A traction battery stands in a folded steel tray that is open at both ends. This piece closes one end and is welded in. Zero is its lower edge, at the middle.

The tray's side walls are 613 mm apart, with 6 mm inside radius at the floor. The cells are 343 mm high, and their poles, with the screws on them, reach 381. A lid lies 460 mm up. Charging gas must escape sideways between cells and lid, through at least 110 cm² at each end, and two 12 mm leads cross there.

A crane lifts the whole battery, 520 kg, by hooks at its four corners; count on two of them carrying it all. The hooks are up to 30 mm thick and must hold clear of the poles. On one end sits a connector, fixed by two M5 x 10 screws through 5 mm feet at X = ±82, 295 mm up. Both ends should be alike. 120 a year.

One outline settles gas, leads and lifting. Between the corners the plate is 350 mm high, just above the cells, which leaves an opening of 433 x 105 mm, or 455 cm², below the tops of the ears. At each corner a 90 mm wide ear rises to 455 mm, 5 mm under the lid.

Each ear has a 40 mm hole for a hook, centred 410 mm up and so above the poles. With two hooks carrying everything, each takes 2.6 kN. Beside the hole 50 x 5 mm of steel is left, so the stress is about 10 MPa while the hooks pull straight up. Chains that slant at 45° to a single crane hook would also pull each loaded ear inward with about 2.1 kN, 45 mm from its weld to the tray's wall. On a section of 105 x 5 mm that is about 215 MPa of bending, where S235 yields at 235. So the battery must be lifted with a frame that keeps all four hooks upright, never with slanting chains.

The plate is 5 mm S235, laser cut: it welds to the tray, and gives the connector's M5 screws 5 mm of thread. Both ends are tapped, so that one piece serves. The lower corners are cut by 8 mm to pass the tray's bends. It is painted with the tray after welding.

The model, in build123d:

```python
"""Battery tray end. Two ears stand above the cells and take crane hooks; tapped for the battery plug"""

import math
from build123d import *

BEAM_TOP = 560
CELL = (198, 101, 343)
CELL_GAP = 1
CELL_FILES = 6
CRATE_T = 5
CRATE_FLOOR = 100
CRATE_END_H = 350
CRATE_Y = (CELL_FILES * (CELL[1] + CELL_GAP) + CELL_GAP) / 2
CRATE_EAR = 90
CRATE_HOOK_D = 40
BATTERY_PLUG, BATTERY_PLUG_UP = (150, 70, 45), 295
UNIT_FOOT = 14


def chamfered(points):
    """A closed row of points; a third number cuts that corner off by so much."""
    out = []
    for before, here, after in zip([points[-1], *points], points, [*points[1:], points[0]]):
        if len(here) == 2:
            out.append(tuple(here))
            continue
        for other in (before, after):
            share = here[2] / math.dist(here[:2], other[:2])
            out.append(tuple(a + (b - a) * share for a, b in zip(here[:2], other[:2])))
    return out


def outline(points, plane=Plane.XY):
    with BuildSketch(plane) as sketch:
        with BuildLine():
            Polyline(*chamfered(points), close=True)
        make_face()
    return sketch.sketch


CRATE_H = BEAM_TOP - CRATE_FLOOR
BATTERY_PLUG_SCREWS = [(side * (BATTERY_PLUG[0] + UNIT_FOOT) / 2, 0) for side in (-1, 1)]

top, ear = CRATE_H - CRATE_T, CRATE_Y - CRATE_EAR
right = [(CRATE_Y, 0, 8), (CRATE_Y, top, 8), (ear, top, 15), (ear, CRATE_END_H)]
with BuildPart() as end:
    extrude(outline(right + [(-x, *rest) for x, *rest in reversed(right)]), CRATE_T, dir=(0, 0, 1))
    with Locations(*[(side * (ear + CRATE_EAR / 2), top - CRATE_EAR / 2) for side in (-1, 1)]):
        Hole(CRATE_HOOK_D / 2)
    with Locations(*[(x, BATTERY_PLUG_UP) for x, _ in BATTERY_PLUG_SCREWS]):
        Hole(2.5)

result = end.part
```
